A two-finger robot gripper moves each fingertip through a driven bar; this is that bar. Positions are from its lower hinge, sideways / upward, with the gripper open.

- Lower hinge at 0 / 0 and a stop pin at −10 / +7 mm. Both pass through a driving lever 10 mm thick, which reaches 25 mm above the hinge.
- Upper hinge at +34.2 / +77.1 mm, through the fingertip's tongue, also 10 mm thick. The tongue reaches about 10 mm below that hinge.
- All three pins are 5 mm in diameter, move in lever and tongue, and are held fast in the bar.
- Loads at the upper hinge: up to 600 N along the bar and 125 N across it.
- Coolant and handling wear. The fleet needs 50 bars a year.

Lever and tongue both need support on two sides, so the bar is forked at each end and solid between. It is milled from a 6061-T6 block and anodised against coolant and scuffs.

The bar is 24 mm wide. Both forks are 10.6 mm, which leaves 0.3 mm beside the 10 mm pieces and two cheeks of 6.7 mm. The lower fork ends 26 mm above its hinge, just past the lever. The upper begins 15 mm below its hinge, clear of the tongue. Their flat floors suit a side-and-face cutter.

Seen from the side, the outline keeps 5.5 mm round every pin's centre, and the bar thickens to 14 mm at the lower fork. There 125 N acts 56 mm away: 7 N m, or 16 MPa in the two cheeks. The 600 N presses the pin's holes with 9 MPa.

The holes are 4.98 mm, so the dowels press in and move only in the neighbours.

CAD program (FreeCAD, mm):

```python
"""Outer finger, with the gripper open; x is sideways and z upward.
The origin is the pivot on which the driving lever turns, so the bar's lower hinge, CURL_PIN, lies at x = 34, z = -4."""

import math
import FreeCAD as App
import Part
from FreeCAD import Vector

PRESS = 0.02
LINK_L = 100
LINK_R = 5.5
OPEN_ANGLE = 43
CURL_PIN = (34, -4)
STOP_PIN = (24, 3)
PIN_D = 5
FORK = 10.6
OUTER_W = 24


def polar(r, angle):
    return r * math.cos(math.radians(angle)), r * math.sin(math.radians(angle))


def block(w, h, z0, z1):
    return Part.makeBox(w, h, z1 - z0, Vector(-w / 2, -h / 2, z0))


def holes(d, points):
    return [Part.makeCylinder(d / 2, OUTER_W + 2, Vector(x, -OUTER_W / 2 - 1, z), Vector(0, 1, 0))
            for x, z in points]


LINK_END = polar(LINK_L, 90 - OPEN_ANGLE)
TIGHT = PIN_D - PRESS
OUTER_FORKS = (22, LINK_END[1] - 15)  # heights between which the outer finger is solid

corners = [STOP_PIN, CURL_PIN, LINK_END, (CURL_PIN[0] + 4, 14)]
points = [Vector(x, -OUTER_W / 2, z) for x, z in corners]
profile = Part.Face(Part.makePolygon(points + points[:1])).makeOffset2D(LINK_R)
finger = profile.extrude(Vector(0, OUTER_W, 0))
finger = finger.cut(holes(TIGHT, [STOP_PIN, CURL_PIN, LINK_END]))
finger = finger.cut(block(2 * LINK_L, FORK, -LINK_L, OUTER_FORKS[0]))
finger = finger.cut(block(2 * LINK_L, FORK, OUTER_FORKS[1], LINK_L))

result = finger
Part.show(result)
```
